This part holds a 23 g toy quadcopter upright in a car, nose down, so that its propellers push the car. A child clips it in and out.

Datum: quadcopter's middle; x aft, z up, millimetres.
- Quadcopter: belly at x = 14, nose end at z = -17.5, 19.6 wide.
- Ribs on its flanks, z = ±3.4: they ramp from the belly to y = ±13.8, hold that to x = -3, then fall at 45° to y = ±12.2.
- A slot 2.2 wide in its nose wall, y = 0, opens aft from x = 9.2. Use it to prevent wrong docking.
- Car socket at x = 18: takes a post 7.1 x 9.1 at z = -43, widening upward 0.6° a side. Spring catches 4.4 wide enter it 0.5 at z = -31.9, fore and aft.
- Car roof: stay above z = -17 aft of x = 24.5.
- Thrust 0.4 N forward.
- 100,000 a year; a tail fin is wanted.

The dock needs springy fingers and a stiff post in one cheap piece, so it is moulded in ABS. Nearly all of it is drafted up and down from a parting at z = 0, halfway up the fingers. The mould needs slides from the front and the back for the rest: the post's notches, the top of the shelf and the plate's face above it.

A back plate lies against the belly, and a shelf with a gusset carries the nose. A rib 1.6 mm wide on the shelf enters the nose slot, so the quadcopter seats one way only.

Two fingers, 1.5 mm thick and 10.4 mm high, reach forward about 17.4 mm and hook over the ribs at 45 degrees. They open 1.7 mm: 3 x 2,200 x 2.9 x 1.7 / 17.4³ = 6 N each, with 1.5 x 1.5 x 1.7 / 17.4² = 1.3% strain. That holds far more than 0.4 N and still lets go to a hand. The hooks are drawn 0.3 mm into the ribs to stop rattling.

The post is an I section, which avoids sink marks. Its walls are 2 mm at the parting and thin with the draft to 1.1 mm at the foot; the notches leave about 0.8 mm of flange. Ramped notches in its flanges take the catches and release on a pull. A web ties the fingers' roots to the post. The fin stands behind, on the centre line.

The model, in build123d:

```python
"""Dock, drawn about the quadcopter's middle.

SOCKET_X, SOCKET_Z, CATCH_Z and the height given to post_half count from the car's own origin, 44 mm forward of that middle and 82.5 mm below it.
BELLY_Z, RIDE_X and RIDE_Z are in the quadcopter's own axes: docked, its x runs across and its z forward.
"""

import functools
import math
from build123d import *

SIDES = (-1, 1)
SOCKET_X = 62
SOCKET_Z = 39.5
CATCH_Z = 50.6
CATCH_WIDTH = 4.4
CATCH_DEPTH = 0.5
QUAD_X, QUAD_Z = 44, 82.5
BAY_HALF_LENGTH = 17.5
BELLY_Z = -14
RIDE_X = 13.8
RIDE_Z = 3
DOCK_DRAFT = 0.6
DOCK_WALL = 1.5  # at the parting
PLATE_X, PLATE_HALF, PLATE_TOP = -BELLY_Z, 12, 12.5
SHELF_X, SHELF_HALF, SHELF_WALL, SHELF_GUSSET = 3, 5.5, 2, 7
KEY_X = 9.5
KEY_WIDTH = 1.6
KEY_HEIGHT = 3.5
FINGER_HALF_HEIGHT, FINGER_TIP_ROUND, FINGER_TIP_X, FINGER_HALF = 5.2, 2, -6, 14.3
HOOK_Y, FINGER_PRELOAD = 12.1, 0.3  # the hooks, sloped at 45 degrees, are drawn that far into the canopy's ribs
HOOK_X = HOOK_Y + FINGER_PRELOAD - RIDE_X - RIDE_Z
FINGER = [(PLATE_X, 11), (PLATE_X, 13), (PLATE_X - 1.2, FINGER_HALF), (HOOK_X + FINGER_HALF - HOOK_Y, FINGER_HALF), (HOOK_X, HOOK_Y), (HOOK_X - 0.7, HOOK_Y),
          (FINGER_TIP_X, HOOK_Y + 0.7), (FINGER_TIP_X, FINGER_HALF), (-2.6, FINGER_HALF + DOCK_WALL), (PLATE_X - 0.5, FINGER_HALF + DOCK_WALL),
          (PLATE_X + DOCK_WALL, 13.6), (PLATE_X + DOCK_WALL, 11)]
FIN = [(PLATE_X + 0.5, 17.5), (38, 17.5), (51, 0), (38, -16.5), (PLATE_X + 0.5, -16.5)]
FIN_ROUND = 1
POST_X = SOCKET_X - QUAD_X
POST_SIZE, POST_WALL = (2 * (POST_X - PLATE_X), 10), 2  # an I section, which runs on up the back of the plate
POST_FOOT = [size - 2 * (QUAD_Z - SOCKET_Z) * math.tan(math.radians(DOCK_DRAFT)) for size in POST_SIZE]


def slope(angle):
    return math.tan(math.radians(angle))


def post_half(z):
    """Half the post's thickness, fore and aft, at that height."""
    return POST_FOOT[0] / 2 + (z - SOCKET_Z) * slope(DOCK_DRAFT)


def post_notch(side):
    """The ramped notch in a flange of the post, into which a catch of the socket springs."""
    face, z = post_half(CATCH_Z), CATCH_Z - QUAD_Z
    floor = face - CATCH_DEPTH
    with BuildPart() as notch:
        with BuildSketch(Plane.XZ):
            Polygon(*((POST_X + side * x, h) for x, h in ((floor, z), (face + 0.2, z - CATCH_DEPTH - 0.2), (face + 0.2, z + 1.7), (floor, z + 0.5))[::side]), align=None)
        extrude(amount=CATCH_WIDTH / 2 + 0.3, both=True)
    return notch.part


@functools.cache
def make_dock():
    """Back plate, two spring fingers, keyed shelf, post and fin, nearly all drafted from the parting at z = 0."""
    shelf_z, notches = -BAY_HALF_LENGTH, [post_notch(side) for side in SIDES]
    with BuildPart() as fingers:
        with BuildSketch():
            Polygon(*FINGER[::-1], align=None)
        extrude(amount=FINGER_HALF_HEIGHT, taper=DOCK_DRAFT)
        mirror(about=Plane.XY)
        mirror(about=Plane.XZ)
        with BuildSketch(Plane.XZ) as side:
            with Locations((FINGER_TIP_X, 0)):
                Rectangle(30, 2 * FINGER_HALF_HEIGHT + 0.2, align=(Align.MIN, Align.CENTER))
            fillet(side.vertices().group_by(Axis.X)[0], FINGER_TIP_ROUND)
        extrude(amount=20, both=True, mode=Mode.INTERSECT)
    with BuildPart() as fin:
        with BuildSketch():
            with Locations((FIN[0][0], 0)):
                Rectangle(FIN[2][0], DOCK_WALL, align=(Align.MIN, Align.CENTER))
        extrude(amount=20, both=True, taper=DOCK_DRAFT)
        with BuildSketch(Plane.XZ) as blade:
            Polygon(*FIN, align=None)
            fillet([v for v in blade.vertices() if v.X > FIN[0][0] + 1], FIN_ROUND)
        extrude(amount=2, both=True, mode=Mode.INTERSECT)
    with BuildPart() as gusset:
        with BuildSketch(Plane((SHELF_X, 0, shelf_z - 1))):
            Rectangle(POST_X - SHELF_X, DOCK_WALL, align=(Align.MIN, Align.CENTER))
        extrude(amount=-SHELF_GUSSET - 2, taper=DOCK_DRAFT)
        with BuildSketch(Plane.XZ):
            Polygon((SHELF_X, shelf_z - 1), (PLATE_X + 1, shelf_z - SHELF_WALL - SHELF_GUSSET), (PLATE_X + 1, shelf_z - 1), align=None)
        extrude(amount=DOCK_WALL, both=True, mode=Mode.INTERSECT)
    with BuildPart() as dock:
        with BuildSketch(mode=Mode.PRIVATE) as plate:
            with Locations((PLATE_X, 0)):
                Rectangle(DOCK_WALL, 2 * PLATE_HALF, align=(Align.MIN, Align.CENTER))
        with BuildSketch(mode=Mode.PRIVATE) as post:
            with Locations((POST_X, 0)):
                Rectangle(*POST_SIZE)
                with GridLocations(0, POST_SIZE[1] + POST_WALL, 1, 2):
                    Rectangle(POST_SIZE[0] - 2 * POST_WALL, POST_SIZE[1], mode=Mode.SUBTRACT)
        for plan, foot in ((plate, shelf_z - SHELF_WALL), (post, SOCKET_Z - QUAD_Z)):
            extrude(plan.sketch, PLATE_TOP, taper=DOCK_DRAFT)
            extrude(plan.sketch, foot, taper=DOCK_DRAFT)
        with BuildSketch():  # a web from the fingers' roots to the post keeps the plate from bowing
            with Locations((PLATE_X + 0.5, 0)):
                Polygon((0, -FINGER_HALF), (POST_SIZE[0] - 1, -POST_SIZE[1] / 2 + 0.3), (POST_SIZE[0] - 1, POST_SIZE[1] / 2 - 0.3), (0, FINGER_HALF), align=None)
        extrude(amount=DOCK_WALL / 2, both=True)
        with Locations((SHELF_X, 0, shelf_z)):
            Box(PLATE_X + 0.6 - SHELF_X, 2 * SHELF_HALF, SHELF_WALL, align=(Align.MIN, Align.CENTER, Align.MAX))
        with BuildSketch(Plane((KEY_X, 0, shelf_z))):
            RectangleRounded(PLATE_X + 1.2 - KEY_X, KEY_WIDTH, 0.6, align=(Align.MIN, Align.CENTER))
        extrude(amount=KEY_HEIGHT, taper=DOCK_DRAFT)
        add([fingers.part, fin.part, gusset.part])
        add(notches, mode=Mode.SUBTRACT)
    return dock.part


result = make_dock()
```
